A 3 mm wire lock swings round the front of a frame rack. This part is its lower bearing, and holds it at both ends of its swing. Datum: where the lock's axis meets the roof of a recess under the right wall; sizes in mm.
- Wire: comes down the axis and bends outwards with a 6 centreline radius into an arm centred 9 below the roof.
- Open, the arm points backwards and 5° outwards; shut, backwards and 46.3° inwards. It travels between them round the front, and must stop at each.
- A spring seated on top pulls the arm up with about 14 N, and with 10 N more for each mm that the wire drops; the wire can drop 1.2.
- Finger force acts 49 from the axis: stay put against 3 N, let go below 10 N.
- Recess: flat for 17 in front and behind, 9.1 inwards. Tapped M3 holes 4.5 inwards, 12.5 in front and behind. Outwards there is 11.
- No grease, no shedding over wafers.

Bearing, stops and detents all have to agree in angle, so I put them in one block, milled in one set-up from acetal bar. Acetal lets the steel wire slide dry.

The block is 34 × 16.5 × 10 mm. A 3.2 mm hole through a 3 mm web guides the wire, and an 11 mm bore below makes room for its bend. The underside is cut back to a flat track, except for a wedge between the open and shut directions. The wedge's two flanks are the stops.

Next to each flank a groove lets the spring lift the arm by 0.8 mm. One side of the groove is steep and the other a ramp: 22° at the open end, 30° at the shut end. The shut arm leaves the block 12.6 mm from the axis and the open one 17 mm, so the shorter lever gets the steeper ramp. I estimate release at 4 to 8 N, to be tested. Two M3 screws go in from below, their heads sunk in 6 mm bores.

The part in build123d (millimetres):

```python
"""Catch. Origin where the bail's axis meets its top."""

from math import atan2, cos, degrees, radians, sin, tan
from build123d import *

SPAN = 370  # between the walls' seat faces
SEAT = SPAN / 2
WALL_T = 10.5
FLOOR = 5.7
M3_CLEAR = 3.4
STOP_W = 16
STOP_Y = 286.5
BEVEL_L, BEVEL_ANGLE = 6, radians(28)  # of the rack's rear stops; it lies flat on the frames' rims
FRAME_D = 400
FRAME_Y = STOP_Y + BEVEL_L - (FRAME_D / 2 - (SEAT + FLOOR - STOP_W) * cos(BEVEL_ANGLE)) / sin(BEVEL_ANGLE)  # the frames' centre, when they lie against both rear stops
WIRE_D = 3
BAIL_X, BAIL_Y = (FLOOR + WALL_T) / 2, 35
BAIL_OPEN, PAST_CENTRE = 5, 4  # degrees; past centre the frames press the shut bail onto its stop
BAIL_SHUT = degrees(atan2(SEAT + BAIL_X, FRAME_Y - BAIL_Y)) - PAST_CENTRE  # inward from the wall
BAIL_HOLE = 3.2
BAIL_LOW = 10
CATCH_L, CATCH_W, CATCH_T, CATCH_X, CATCH_Z = 34, 16.5, 10, -1, 19  # its inner side and its top
CATCH_WEB, BEND_BORE, HEAD_BORE = 3, 11, 6
CATCH_SCREWS = [(-4.5, -12.5), (-4.5, 12.5)]
DETENT_DEPTH, DETENT_R = 0.8, 1.25
DETENTS = [(1, BAIL_OPEN, 22), (-1, BAIL_SHUT, 30)]  # side, the arm's angle, the ramp's: each lets go at 4 to 8 N
TRACK_Z = BAIL_LOW + WIRE_D / 2 - DETENT_DEPTH

r = WIRE_D / 2
with BuildPart() as catch:
    with Locations((CATCH_X - BAIL_X, 0)):
        Box(CATCH_W, CATCH_L, CATCH_T, align=(Align.MIN, Align.CENTER, Align.MAX))
    # The arm's track; the wedge that is left stops it at both ends
    with BuildSketch(Plane.XY.offset(TRACK_Z - CATCH_Z)):
        for side, angle, _ in DETENTS:
            with Locations(Rotation(0, 0, -side * angle)), Locations((side * (CATCH_L - r), 0)):
                Rectangle(2 * CATCH_L, 2 * CATCH_L)
    extrude(amount=-CATCH_T, mode=Mode.SUBTRACT)
    for side, angle, ramp in DETENTS:
        foot = r / sin(radians(ramp))
        with BuildSketch(Location((0, 0, BAIL_LOW - CATCH_Z), (0, 0, -side * angle)) * Plane.XZ.location) as groove:
            Polygon(*[(-side * r, 0), (side * foot, 0), (-side * r, (foot + r) * tan(radians(ramp)))][::side], align=None)
            fillet(groove.vertices().sort_by(Axis.Y)[-1], DETENT_R)
        extrude(amount=-CATCH_L, mode=Mode.SUBTRACT)
    for places, hole, bore in (([(0, 0)], BAIL_HOLE, BEND_BORE), (CATCH_SCREWS, M3_CLEAR, HEAD_BORE)):
        with Locations([Location((x, y, -CATCH_T), (180, 0, 0)) for x, y in places]):
            CounterBoreHole(hole / 2, bore / 2, CATCH_T - CATCH_WEB)

result = catch.part
```
